- Carries one side of the pin on which a household robot's caster beam rocks, and adds as much weight as fits, low at the back.
- Datum: pin axis at the beam's middle plane; x across the robot, z up.
- Pin: 10 mm, 50 long, centred on the beam. The beam's bush takes 16 mm between this piece and its twin.
- Floor plate: top at z -20, with 5.5 mm holes at x -86 and +12, 20.5 mm out from the middle plane.
- Upright spring, 25 mm in diameter and 25 long, in the middle plane at x -65, centre at z 8.5. Its ends also bear on this piece; up to 200 N, shared by the two.
- A strap foot 50 wide, centred at x -51, passes underneath; its screw head stands 3.7 mm above the floor.
- Room: x -95 to 25, z up to 33, and 36 mm out from the middle plane.
- Casters load the pin with about 200 N.
- Dry indoor use; 100 a year.

Weight is half the job, so this is a solid block of mild steel, the cheapest dense stock. It is laser-cut from 25 mm plate and zinc-plated. The outline, 117 x 51 mm, nearly fills the room and gives 5,040 mm2 x 25 mm x 7.85 g/cm3 = 1.0 kg.

The pin's hole is reamed 0.02 mm under size, so the pin is pressed in and only the beam turns. The spring reaches about 4.5 mm into the plate, where it is 19 mm wide. A window of 21 x 25 mm clears its sides and gives both ends an edge to bear on. The laser cuts it right through.

A notch 54 wide and 6 high bridges the strap's foot and its screw head. Two M5 threads in the lower edge, above the floor's holes, pull the block down without a flange that would cost room.

The model, in FreeCAD:

```python
"""Ballast. The origin is on the beam's pin, halfway through the plate; y points up and z along the pin. The notch bridges the battery strap's toe."""

import math
import FreeCAD as App
import Part
from FreeCAD import Vector

PITCH = {2.5: 0.45, 3: 0.5, 4: 0.7, 5: 0.8, 6: 1.0, 8: 1.25}  # ISO 261 coarse threads
PRESS = 0.02


def about(size, middle=0):
    return (middle - size / 2, middle + size / 2)


FLOOR_BOTTOM = 22
CASTER_AT = (120, 102)
FLOOR_T = 8
FLOOR_TOP = FLOOR_BOTTOM + FLOOR_T
BEAM_AT = (0, CASTER_AT[1], 50)
BEAM_PIN = (10, 50)
BEAM_RISE = BEAM_AT[2] - FLOOR_TOP
BALLAST_X, BALLAST_H, BALLAST_T, BALLAST_SCREW_X = (-94, 23), 51, 25, (-86, 12)
BEAM_SPRING_L = 25
BEAM_SPRING_AT = (-65, 8.5)
BALLAST_WINDOW = 21
BATTERY_AT = (-51, 9)
STRAP_W = 50
WAYS = {"Y": Vector(0, 1, 0), "Z": Vector(0, 0, 1)}


def oblong(u, v, span, r):
    """A block between three ranges, with corner radius r around z."""
    block = Part.makeBox(u[1] - u[0], v[1] - v[0], span[1] - span[0], Vector(u[0], v[0], span[0]))
    corners = [e for e in block.Edges if e.BoundBox.XLength < 0.01 and e.BoundBox.YLength < 0.01]
    return block.makeFillet(r, corners)


def boss(axis, span, d, at=Vector(0, 0, 0)):
    """A cylinder along an axis from span[0] to span[1]."""
    return Part.makeCylinder(d / 2, abs(span[1] - span[0]), at + WAYS[axis] * min(span), WAYS[axis])


def tap(axis, span, d, at):
    """Blind tapped hole from the mouth, span[0]; the core hole runs on for two pitches."""
    core = (span[1], span[1] + math.copysign(2 * PITCH[d], span[1] - span[0]))
    return boss(axis, span, d, at).fuse(boss(axis, core, d - PITCH[d], at))


def spring_window(width):
    return oblong(about(width, BEAM_SPRING_AT[0]), about(BEAM_SPRING_L, BEAM_SPRING_AT[1]), about(BALLAST_T), 1)


ballast = oblong(BALLAST_X, (-BEAM_RISE, BALLAST_H - BEAM_RISE), about(BALLAST_T), 3)
ballast = ballast.cut(oblong(about(STRAP_W + 4, BATTERY_AT[0]), about(12, -BEAM_RISE), about(BALLAST_T), 3))
ballast = ballast.cut(spring_window(BALLAST_WINDOW))
ballast = ballast.cut(boss("Z", about(BALLAST_T), BEAM_PIN[0] - PRESS))
for x in BALLAST_SCREW_X:
    ballast = ballast.cut(tap("Y", (-BEAM_RISE, 11.5 - BEAM_RISE), 5, Vector(x, 0, 0)))

result = ballast.removeSplitter()
Part.show(result)
```
